A drone's camera looks out through a round front piece, which carries the camera and its protective window. It is the most visible piece of the nose.

Distances are along the optical axis from the housing's front face, forward positive.

- Housing: flat over 14.8 x 14.2 mm, with a 9.1 mm hole through a 1.1 mm wall.
- Camera: 6.6 mm barrel from -1.4 to +2.6, on a body 8 mm square that lies behind -1.4; its 4.4 mm lens bulges to +3.5. The barrel must be centred and held.
- Window: 14.6 mm across, 0.5 mm thick, kept by a bright ring 14.6 mm outside, 13.1 mm inside and 0.3 mm thick. Neither may stand proud or touch the lens.
- Seen from the lens's tip, the view must stay open to 75° off the axis.
- It turns between cheeks 9.3 mm either side of the axis.
- Permanent assembly; falls from 1.5 m.
- 200,000 a year.

One turned shape does three jobs: it centres the barrel, plugs into the housing and frames the window. It is ABS, injection moulded, because housing, camera and ring are glued to it. It parts on its back rim, and core pins from both sides meet in the aperture.

The outside is 17.4 mm across, 0.6 mm clear of each cheek. A spigot about 9 mm across enters the housing's hole. Its 6.75 mm bore takes the barrel with a film of glue, up to a shoulder. The spigot's end reaches the camera's body at the same depth, so whichever of the two touches first sets it.

The window seats at +3.7, so it clears the lens by 0.2 mm. The recess is 0.9 mm deep for a 0.8 mm stack, which leaves window and ring 0.1 mm below the rim. The ring's edge lies 6.55 mm out and 1.0 mm ahead of the lens's tip, 81° off the axis.

Between spigot and outer wall the piece is hollow, so its wall stays near 1.1 mm and the front face sinks little. The spigot is as thick as the face it stands on, where about 60% is the usual limit, so a faint ring may show through the window; a fine texture on that face hides it.

The model, in FreeCAD:

```python
"""Lens bezel. z runs forward along the optical axis; the housing's front face lies at z = 6, and z = 0 is on the axis that the housing tilts about."""

import FreeCAD as App
import Part
from FreeCAD import Vector

PLAY = 0.1  # between moulded pieces that lie against each other
GLUE_GAP = 0.15
POD_FACE = 6
POD_WALL = 1.1
BEZEL_R, BEZEL_FRONT, SPIGOT_R, HOOD_R = 8.7, 10.6, 4.5, 3.4
GLASS_R = 7.3
GLASS_T = 0.5
RING_T = 0.3
BARREL_D = 6.6
BARREL_L = 4
LENS_D = 4.4
CAMERA_AT = 4.6  # z of the foot of the lens barrel
GLASS_Z = BEZEL_FRONT - GLASS_T - RING_T - 0.1

bore, nose, back = (BARREL_D + GLUE_GAP) / 2, CAMERA_AT + BARREL_L, GLASS_Z - POD_WALL
profile = [
    (BEZEL_R, POD_FACE),
    (BEZEL_R - 0.08, BEZEL_FRONT - 0.5),
    (BEZEL_R - 0.55, BEZEL_FRONT),
    (GLASS_R + 0.25, BEZEL_FRONT),
    (GLASS_R + PLAY, BEZEL_FRONT - 0.1),
    (GLASS_R + PLAY, GLASS_Z),
    (HOOD_R, GLASS_Z),
    (LENS_D / 2 + 0.2, GLASS_Z - 0.3),
    (LENS_D / 2 + 0.2, nose),
    (bore, nose),
    (bore, CAMERA_AT + 0.3),
    (bore + 0.3, CAMERA_AT),
    (SPIGOT_R - 0.05, CAMERA_AT),
    (SPIGOT_R + 0.03, back),
    (BEZEL_R - POD_WALL - 0.06, back),
    (BEZEL_R - POD_WALL, POD_FACE),
]
points = [Vector(r, 0, z) for r, z in profile]
face = Part.Face(Part.makePolygon(points + points[:1]))
bezel = face.revolve(Vector(0, 0, 0), Vector(0, 0, 1), 360)

result = bezel
Part.show(result)
```
